- Clamps the outer ring of a 6 x 19 x 6 sealed bearing into a motor's rear bracket, so that the shaft cannot creep along its axis.
- Datum: the bearing's exposed face. The bracket's face round it lies 0.15 mm deeper.
- The seal reaches 16.4 mm diameter and must not be pressed. An 8.4 mm shaft passes through.
- Two M2.5 screws come through the bracket from its far side, 12.4 mm either side of the axis, and end 2 mm beyond the datum. Each is tightened to 0.15 N m.
- Shaft load away from the bracket: 54 N.
- Room: a round hollow of 31.8 mm; windings begin 4.2 mm from the datum.
- 50,000 a year.

The screws arrive from behind and end in this part, so it has to be its own nut. A flat S355 plate, 2.5 mm thick, is stamped, tapped M2.5 and zinc-plated. The screws fill 2 mm of it, over four threads.

- Each screw pulls about 0.15/(0.2 × 0.0025) = 300 N, so 600 N in all against 54 N.
- Bending is worst beside the bore, where 2 x 3 mm of width remain. If the ring pushes back evenly all round, the stress is 300 × 6.9 / 6.2 mm³ = 330 MPa, just under the 355 MPa yield. As the plate bends, the push moves toward the ears and the stress falls.
- The outline is a rounded rhombus, 30.7 x 22 mm: broad at the bearing, narrow at the screws, and inside the round hollow.
- The 16 mm bore clears the shaft and leaves the clamping to the ring. The seal's edge just under the plate is recessed in the bearing.

The part in build123d (millimetres):

```python
"""Bearing retainer. Its face at z = 2.5 lies on the bearing; z = 0 faces the windings."""

from build123d import *

REGISTER_D = 16
RETAINER_T = 2.5
RETAINER_R = 12.4
RETAINER_SPAN, RETAINER_EAR, RETAINER_WAIST = (17, 14.4), 3, 11


def rounded(corners):
    """A face from (x, y, radius) corners."""
    with BuildSketch() as sketch:
        with BuildLine():
            Polyline([corner[:2] for corner in corners], close=True)
        make_face()
        for x, y, radius in corners:
            if radius:
                fillet(sketch.vertices().sort_by_distance((x, y, 0))[0], radius)
    face = sketch.sketch.face()
    return face if face.normal_at().Z > 0 else -face


def retainer_corners():
    """A rhombus with rounded corners, lying along x."""
    return [(RETAINER_SPAN[0], 0, RETAINER_EAR), (0, RETAINER_SPAN[1], RETAINER_WAIST), (-RETAINER_SPAN[0], 0, RETAINER_EAR), (0, -RETAINER_SPAN[1], RETAINER_WAIST)]


with BuildPart() as retainer:
    extrude(rounded(retainer_corners()), amount=RETAINER_T)
    Hole(REGISTER_D / 2)
    with PolarLocations(RETAINER_R, 2):
        Hole(2.5 / 2)

result = retainer.part
```
